- Carries a thruster at 45° in plan on the flat flank of an underwater vehicle.
- Datum: the centre of the thruster's foot. It lies 17.2 mm out from the flank, and the foot's face stands upright, turned 45° to it.
- Thruster foot: about 25 × 24 mm, with four M3 threads on a 16 × 16 square.
- Flank: four M3 threads, 20.2 and 35.2 mm along from the datum, on the side away from the duct's middle, and 16.5 above and below it. Between the upper and lower threads a 50 × 19 mm window goes through the flank. It runs from 7.8 mm on the duct's side of the datum to 42.2 mm on the threads' side, and from 12 mm below the datum to 7 above.
- The duct's outside starts 5 mm in front of the foot's face and reaches 26 mm to each side, so a key must pass beside it. The thruster must come off the vehicle without reaching behind the flank.
- Thrust of 64 N either way along the duct, 52 mm from the foot's face.
- Immersed in sea water, so no closed pockets.
- 1,200 a year.

Two sets of screws need access: the foot's from behind, and the flank's from outside while the thruster is in place. A wedge does both. It is profiled from 6061, 40 mm high, then pocketed, drilled in a jig and anodised.

A 26 × 25 mm pocket enters from the back and leaves a 5 mm wall behind the 30 mm wide seat. The foot screws go in through it before the wedge meets the flank, and its open back drains through the flank's window. The window ends 5.5 mm below the pocket's top, which keeps under 3 ml of air, a lift of 0.03 N.

The thrust's moment at the foot is 64 × 52 = 3.3 N m. Over the 16 mm pitch each of the foot's M3 takes 104 N. The middle of the flank's screws lies 84 mm from the thrust's line, which makes 64 × 84 = 5.4 N m. Over their 15 mm pitch that is 179 N each, and 190 N with their share of the outward pull. Both are light for an M3.

The wedge extends to one side of the duct, with a face parallel to the flank. Four clearance holes run 27.8 mm straight through from it, so a key passes beside the duct. They lie above and below the pocket, with 2.3 mm of metal between. Undoing these four screws frees thruster and support together.

The part in build123d (millimetres):

```python
"""Angle support. The origin is the centre of the thruster's foot; x runs along the duct, y is upright, and z runs from the seat into the wedge."""

import math
from build123d import *

VECTOR_X, VECTOR_Y, VECTOR_ANGLE = 137, 119, 45  # level thrusters
CLEAR = {2: 2.4, 2.5: 2.9, 3: 3.4, 4: 4.5, 5: 5.5}  # ISO 273 clearance holes
FOOT_R = 52
FOOT_PITCH = 16
ROOT_R = 0.6
HOOP_SIDE = 57
SIDE_T = 8
SIDE_OUT = HOOP_SIDE + SIDE_T
SEAT_T, SEAT_POCKET = 5, (26, 25, 4.5)  # wall behind each thruster foot
WEDGE_H, WEDGE_SEAT, WEDGE_BACK_X = 40, 30, 60
WEDGE_SCREW_X, WEDGE_SCREW_Z = (65, 80), 16.5  # every support is screwed on from outside, beside its duct
BASED = (Align.CENTER, Align.CENTER, Align.MIN)
CUT = Mode.SUBTRACT


def outline(points, plane=Plane.XZ, rounded=()):
    """A closed polygon as a sketch; on XZ it is the wedge's plan. Corners named in rounded would get the radius ROOT_R; the wedge has none."""
    with BuildSketch(plane) as sketch:
        with BuildLine():
            Polyline(*points, close=True)
        make_face()
        for corner in rounded:
            fillet(sketch.vertices().sort_by_distance(corner)[0], ROOT_R)
    return sketch.sketch


def rod(d, start, length, way=(0, 0, 1), mode=Mode.ADD):
    with Locations(Plane(origin=start, z_dir=way)):
        Cylinder(d / 2, length, align=BASED, mode=mode)


def hole(d, start, depth, way=(0, 0, -1)):
    rod(d, start, depth, way, CUT)


FOOT_HOLES = [(y, z) for y in (-FOOT_PITCH / 2, FOOT_PITCH / 2) for z in (-FOOT_PITCH / 2, FOOT_PITCH / 2)]
COS45 = math.cos(math.radians(VECTOR_ANGLE))
FOOT_X, FOOT_Y = VECTOR_X - FOOT_R * COS45, VECTOR_Y - FOOT_R * COS45


def on_wedge(x, y):
    """From the vehicle's plan to the angle support's x and z."""
    return ((x - FOOT_X - y + FOOT_Y) * COS45, (FOOT_X - x + FOOT_Y - y) * COS45)


WEDGE_OUT = FOOT_Y + WEDGE_SEAT / 2 * COS45  # the face under its screws' heads
WEDGE_APEX = on_wedge(WEDGE_BACK_X, SIDE_OUT)
WEDGE_PLAN = [(-WEDGE_SEAT / 2, 0), (WEDGE_SEAT / 2, 0), (WEDGE_SEAT / 2, sum(WEDGE_APEX) - WEDGE_SEAT / 2), WEDGE_APEX, on_wedge(WEDGE_BACK_X, WEDGE_OUT)]
WEDGE_SCREWS = [(on_wedge(x, WEDGE_OUT)[0], y, on_wedge(x, WEDGE_OUT)[1]) for x in WEDGE_SCREW_X for y in (-WEDGE_SCREW_Z, WEDGE_SCREW_Z)]
WEDGE_SCREW_WAY, WEDGE_T = (COS45, 0, COS45), WEDGE_OUT - SIDE_OUT


def seat_pocket():
    with BuildSketch(Plane.XY.offset(SEAT_T)) as sketch:
        RectangleRounded(*SEAT_POCKET)
    return sketch.sketch


with BuildPart() as part:
    extrude(outline(WEDGE_PLAN), amount=WEDGE_H / 2, both=True)
    extrude(seat_pocket(), amount=WEDGE_APEX[1], mode=CUT)
    for x, y in FOOT_HOLES:
        hole(CLEAR[3], (x, y, SEAT_T), SEAT_T)
    for start in WEDGE_SCREWS:
        hole(CLEAR[3], start, WEDGE_T, WEDGE_SCREW_WAY)

result = part.part
```
